Under an excavator's arm we want a hinge for a thumb that grips things against the tool. A pair of these lugs holds its 20 mm pin. Datum: the point on the underside of the arm's belly plate straight above the pin, in the arm's middle plane. The pin is 36 mm below it. The thumb's eye is up to 20 mm wide and sits between the two lugs. The arm's side plates begin 30 mm from the middle and reach 3 mm below the belly. The tool closes with up to 4,400 N m at a grip 280 mm from its pivot, which makes 16 kN, or 8 kN a lug, mostly along the arm. It works in soil and rain. We build 300 arms a year, so 600 lugs.

Most of the force runs along the arm, so the lug should be long at its root and can be thin. I cut it by laser from 10 mm S355 and weld its top edge to the belly plate.

The root is 105 mm long, from 76 mm behind the pin to 29 mm ahead. With 8 kN at 36 mm it bends with 288 N m, only 16 MPa over that length. The long root spreads the pull over the thin belly plate, which I count as the weaker partner.

Round the 20.5 mm hole lies a rim of 26 mm radius. Beside the hole, 2 x 15.75 x 10 mm carries 8 kN at 25 MPa. Straight edges run from the rim to the root, so the lug's own outline has no notch. A crack would rather start where the weld ends on the belly plate, so the weld runs round both ends of the root.

The hole is 20.5 mm. At 20.0 mm, the pin's own size, it would leave no play for the laser's error, for paint or for lugs that the weld pulls out of line. Each pair is welded on with a 20.3 mm pin through both holes, which still enters a hole cut 0.1 mm too small; a tighter one is first drilled out to 20.5 mm. Paint 0.1 mm thick then narrows the way through both to 20.1 mm, and the thumb's pin passes.

The model, in build123d:

```python
"""Thumb lug. Hangs under the arm's belly, whose underside is z = 0. x runs forward along the arm, with the pin at x = 16.
y = 0 is the lug's own middle, which lies 16 mm to one side of the arm's."""

import math
from collections import namedtuple
from build123d import *

LUG_T = 10
Eye = namedtuple("Eye", "x y r")  # an outline runs round this circle; a negative radius is a hollow
CUT = Mode.SUBTRACT


def polar(length, degrees, start=(0, 0)):
    return start[0] + length * math.cos(math.radians(degrees)), start[1] + length * math.sin(math.radians(degrees))


def slope(a, b):
    return math.degrees(math.atan2(b[1] - a[1], b[0] - a[0]))


def tangent(a, b):
    """The ends of the straight edge from one corner or eye to the next, going anticlockwise."""
    ra, rb = (n.r if isinstance(n, Eye) else 0 for n in (a, b))
    outward = slope(a, b) - 90 - math.degrees(math.asin((rb - ra) / math.dist(a[:2], b[:2])))
    return polar(ra, outward, a), polar(rb, outward, b)


def outline(*nodes, mode=Mode.ADD):
    """Adds a face to the sketch, anticlockwise through corners (x, y), rounded corners (x, y, r) and eyes."""
    sides = [list(tangent(a, b)) for a, b in zip(nodes, nodes[1:] + nodes[:1])]
    headings, edges = [slope(*s) for s in sides], []
    for k, node in enumerate(nodes):
        if len(node) == 3:
            if not isinstance(node, Eye):
                back = node[2] * abs(math.tan(math.radians(headings[k] - headings[k - 1]) / 2))
                sides[k - 1][1], sides[k][0] = polar(-back, headings[k - 1], node), polar(back, headings[k], node)
            edges.append(Edge.make_tangent_arc(sides[k - 1][1], polar(1, headings[k - 1]), sides[k][0]))
    face = Face(Wire(edges + [Edge.make_line(*s) for s in sides]))
    add(face if face.normal_at().Z > 0 else -face, mode=mode)


def holes(d, *places):
    with Locations(*places):
        Circle(d / 2, mode=CUT)


with BuildPart() as lug:
    with BuildSketch(Plane.XZ):
        outline((-60, 0), Eye(16, -36, 26), (45, 0))
        holes(20.5, (16, -36))  # for a 20 mm pin; a 20.3 mm one lines up the pair for welding
    extrude(amount=LUG_T / 2, both=True)

result = lug.part
```
